At each end of a lift's four guide rails a block holds a rubber buffer that ends the travel. The rails are screwed to an aluminium plate 8 mm thick. Heights count from that plate: the rail is 15 mm high, and the carriage's end face reaches from 4 to 27 mm. The carriage must stop 3.8 mm before the rail's end. The buffer is 10 mm in diameter and 6 mm long, with an M4 stud 6 mm long. The plate has two 5.5 mm holes, 10.2 mm beyond the rail's end and 12 mm to either side of its line, for M5 x 20 screws from behind. If the lift overruns, one block may take 1 kN along the rail. It works inside a van and may get damp. Eight per van make 480 a year.

The buffer has to meet the carriage above the rail. I set its centre 21 mm up, so it covers 16 to 26 mm, clear of the rail's top and within the carriage's end face. The block is therefore 26 mm high. It is 40 mm wide to take both screws, and 16 mm thick.

An overrun of 1 kN at 21 mm tips the block about its edge, 8 mm from the screws. That pulls 1,000 x 21 / 8 = 2.6 kN, or 1.3 kN a screw, well within an M5. The screws reach 12 mm into threads 14 mm deep, enough in 6061-T6.

The M4 thread for the buffer is 8 mm deep and runs between the two M5 holes without meeting them. All three are blind. The block is sawn from flat bar, then drilled and tapped, and all eight are alike.

The part in CadQuery (millimetres):

```python
"""Stop block."""

import cadquery as cq

STOP_H = 21
STOP_SCREW_Y = (-12, 12)
STOP_BLOCK = (16, 40, 26)


def tapped(wp, spots, d, depth):
    """Blind threads below the plane, with the tap drill's run-out."""
    return (
        wp.pushPoints(spots)
        .hole(d, depth)
        .pushPoints(spots)
        .hole(round(d - PITCH[d] + 0.01, 1), depth + 4 * PITCH[d])
    )


PITCH = {2: 0.4, 2.5: 0.45, 3: 0.5, 4: 0.7, 5: 0.8, 6: 1, 8: 1.25, 10: 1.5, 12: 1.75, 22: 1.5, 50: 1.5}


def make_stop_block():
    """At the end of a rail, with its buffer toward +x."""
    stop = cq.Workplane("XY").box(*STOP_BLOCK, centered=(True, True, False))
    stop = tapped(stop.faces("<Z").workplane(origin=(0, 0, 0)), [(0, y) for y in STOP_SCREW_Y], 5, 14)
    stop = tapped(stop.faces(">X").workplane(origin=(0, 0, 0)), [(0, STOP_H)], 4, 8)
    return stop


result = make_stop_block()
```
